- Job: the axis on which a sprung wheel arm swings 6 degrees each way.
- Fork: two aluminium cheeks, each 5 mm thick and bored 10 mm, 32.6 mm over their outer faces.
- Arm between them: two bronze bushes, bored 10 mm and 10 mm long with their flanges. The flanges have 0.3 mm of play to each cheek.
- Load: up to 400 N across the pin at each cheek.
- It must stay in place through years of vibration, and come out with hand tools when an arm is changed.
- Wet mopping happens right beside it, and nobody will oil it.
- 4,000 a year.

Mop water and no oil call for stainless steel, and 303 turns well. The pin is finished in one chucking, from head to parting-off.

The shank is 9.95 mm, which leaves 0.05 mm in the bushes. From the middle of a cheek to the middle of a bush is 7.8 mm, so 400 N bends the pin with 400 × 7.8 / 97 = 32 MPa. The bushes set the diameter, and strength is no concern.

A 14 mm head stops one end. At the other a groove, 8 mm across and 1.05 mm wide, takes a snap-on retaining washer. The groove begins 32.9 mm from the head, so the fork is held with 0.3 mm of end play and its cheeks are never squeezed onto the arm. Beyond it, 3 mm of shank backs the washer, and a chamfer leads the pin through the bores.

The part in build123d (millimetres):

```python
"""Pivot pin."""

from build123d import *

PIN_D = 10
PIN_PLAY = 0.05
PIN_HEAD = (14, 3)
PIN_GROOVE = (8, 1.05)
PIN_TIP = 3
FORK_W = 32.6
PIN_GRIP = FORK_W + 0.3
LEAD_IN = 0.5
ON_FLOOR = (Align.CENTER, Align.CENTER, Align.MIN)
HANGING = (Align.CENTER, Align.CENTER, Align.MAX)


def span(u0, u1, v0, v1):
    return [(u0, v0), (u1, v0), (u1, v1), (u0, v1)]


def turned(profile):
    """A body of revolution from (radius, z) points."""
    with BuildPart() as part:
        with BuildSketch(Plane.XZ):
            Polygon(*profile, align=None)
        revolve()
    return part.part


r, (groove_d, groove_w) = (PIN_D - PIN_PLAY) / 2, PIN_GROOVE  # groove for DIN 6799 8
with BuildPart() as part:
    Cylinder(PIN_HEAD[0] / 2, PIN_HEAD[1], align=HANGING)
    Cylinder(r, PIN_GRIP + groove_w + PIN_TIP, align=ON_FLOOR)
    chamfer(part.edges().sort_by(Axis.Z)[-1], LEAD_IN)
    add(turned(span(groove_d / 2, r + 1, PIN_GRIP, PIN_GRIP + groove_w)), mode=Mode.SUBTRACT)

result = part.part
```
